Please design the piece that braces the fixed fork of a welding clamp inside its sheet-metal handle.

Take the middle of the fork's root as datum, with y along the prongs and x away from the work. The fork is 5 mm plate from x = -2.5 to 2.5, starting at y = 0. Its root has a central notch 6.2 mm wide and 2 mm deep, whose floor is chamfered 0.5 mm at both faces of the plate. The work pushes it toward +x with 1,000 N at y = 58.5. The handle backs it up to y = 15.5, so the root tries to kick toward -x.

The handle's cheeks are 6.35 mm apart. They join in a nose whose inside is an arc of 21.2 mm radius about (-8.5, -2.4), fully rounded from cheek to cheek. From (9.4, -13.8) down, this floor runs on straight along the arc's tangent. The moving jaw's hub needs 12 mm of radius about (-13.7, -24.4). Stay below y = 20, where the torch needs room. All three parts will be welded together and then hardened. Volume is 50,000 a year.

The fork pivots on the edge of the handle at y = 15.5, so its root kicks back with roughly 1,000 × 43 / 13.5 ≈ 3,200 N. The support has to stand in front of the root and pass that force into the handle.

A flat blank of 6 mm 16MnCr5 does this. It slips between the cheeks with 0.35 mm to spare, and it welds and hardens as one with its neighbours. One arm rises along the fork's work side to y = 17.5, short of the torch's space. The body passes under the fork at y = 2, inside the notch, which centres the fork for welding.

Behind the fork, the foot nests in the nose. Its edge is rounded to 19 mm, not 21.2 mm, because a square-edged 6 mm plate meets the fully rounded floor about 2.1 mm early. The lower edge passes about 16 mm from the jaw's pivot, clear of the hub. The corners are rounded for blanking.

The part in FreeCAD (millimetres):

```python
"""Fork support."""

import FreeCAD as App
import Part
from FreeCAD import Vector

PLATE = 6  # thickness of the blank
FORK_T = 5
NOTCH = 2
SUPPORT = [(-FORK_T / 2, 17.5, 0.6), (-8, 13, 1.5), (-8, -9, 2), (4.8, -16.9, 2), (11.5, -6.3, 19), (10, NOTCH, 0.6), (-FORK_T / 2, NOTCH, 0.5)]


def plate(corners, thickness):
    """A plate, centred on XY, from corners (x, y, radius)."""
    points = [Vector(x, y, -thickness / 2) for x, y, r in corners]
    outline = Part.makePolygon(points + points[:1])
    body = Part.Face(outline).extrude(Vector(0, 0, thickness))
    for x, y, r in corners:
        if r:
            corner = Vector(x, y, 0)
            edge = min(body.Edges, key=lambda e: e.CenterOfMass.distanceToPoint(corner))
            body = body.makeFillet(r, [edge])
    return body


support = plate(SUPPORT, PLATE)

result = support
Part.show(result)
```
